Under the removable compartment of a delivery robot lies a tray that catches spilt drinks and covers the metal support from above. Heights are from the floor, x and y from the robot's middle with y rearward, all in mm.

The support's flat top is at z = 518 and spans x = ±205 from y = −208 to 170, and x = ±174 on to y = −242. Four 16 mm spacer sleeves stand on it at (±190, ±120) and carry the compartment, whose underside is at z = 530. Leads rise through grommets with 25 mm flanges at (±150, 75). The uprights are 426 apart.

Rubber stops glued on top at y = −236 to −222 take about 60 N in all from the open door. It is wiped daily, and 2,000 are made a year.

The compartment's weight goes through the sleeves, so the tray only has to hold liquid and the door stops. A 3 mm ABS moulding is enough, because the support lies directly under its floor where the stops press.

It measures 424 x 500, which leaves 1 mm at each upright, with 55 mm corners. A skirt reaches 20 mm below the tray's surface and covers the support's upper bends. The skirt leans 2° for release.

The rim stands 3 mm above the surface. Every hole has a collar 6 mm high, so a spill runs over the rim before it reaches a lead or a screw. The collars still clear the compartment by 3 mm. The holes are 17 mm for the sleeves and 26 mm for the grommets, so the tray drops over both without force.

The model, in CadQuery:

```python
"""Tray."""

import cadquery as cq

WALL = 3  # moulded ABS
DRAFT = 1
TRAY_W, TRAY_L, TRAY_R, TRAY_Z, TRAY_RIM, TRAY_RIM_W, TRAY_SKIRT = 424, 500, 55, 521, 3, 9, 20
BOX_BOLT_Y = 120
TRAY_SLEEVE_HOLE = 17
TRAY_COLLAR_H, TRAY_COLLAR_T = 6, 1.8  # round the tray's holes and higher than its rim
TRAY_CABLE_X, TRAY_CABLE_Y = 150, 75
TRAY_GROMMETS = [(-TRAY_CABLE_X, TRAY_CABLE_Y), (TRAY_CABLE_X, TRAY_CABLE_Y)]
GROMMET_D = 25
GROMMET_ROOM = GROMMET_D + 1  # in what lies over a grommet's panel
SUPPORT_TOP = TRAY_Z - WALL
RAIL = 20
BOX_W = 400
RAIL_AT = (BOX_W - RAIL) / 2


def level(z):
    return cq.Workplane("XY", origin=(0, 0, z))


def rounded(width, length, radius):
    return cq.Sketch().rect(width, length).vertices().fillet(radius)


def tray_body(inset=0):
    low, top = TRAY_Z - TRAY_SKIRT - (inset > 0), TRAY_Z + TRAY_RIM - inset
    body = (
        level(low)
        .placeSketch(rounded(TRAY_W - 2 * inset, TRAY_L - 2 * inset, TRAY_R - inset))
        .extrude(top - low, taper=2)
        .faces(">Z")
        .edges()
        .fillet(3.5 - inset)
    )
    recess = (
        level(TRAY_Z - inset)
        .placeSketch(
            rounded(
                TRAY_W - 2 * TRAY_RIM_W - 2 + inset,
                TRAY_L - 2 * TRAY_RIM_W - 2 + inset,
                TRAY_R - TRAY_RIM_W,
            )
        )
        .extrude(TRAY_RIM + 0.5, taper=-30)
    )
    return body.cut(recess)


def box_holes(z, bolt, cable, height, taper=0):
    """Bolts and cable ways through the tray and its support."""
    return (
        level(z)
        .rarray(2 * RAIL_AT, 2 * BOX_BOLT_Y, 2, 2)
        .circle(bolt / 2)
        .extrude(height, taper=taper)
        .pushPoints(TRAY_GROMMETS)
        .circle(cable / 2)
        .extrude(height, taper=taper)
    )


# collars keep spills out of the holes
collars = box_holes(
    TRAY_Z,
    TRAY_SLEEVE_HOLE + 2 * TRAY_COLLAR_T,
    GROMMET_ROOM + 2 * TRAY_COLLAR_T,
    TRAY_COLLAR_H,
    DRAFT,
).cut(box_holes(TRAY_Z, TRAY_SLEEVE_HOLE, GROMMET_ROOM, TRAY_COLLAR_H, -DRAFT))

tray = (
    tray_body()
    .cut(tray_body(WALL))
    .union(collars)
    .cut(box_holes(SUPPORT_TOP, TRAY_SLEEVE_HOLE, GROMMET_ROOM, WALL))
)

result = tray
```
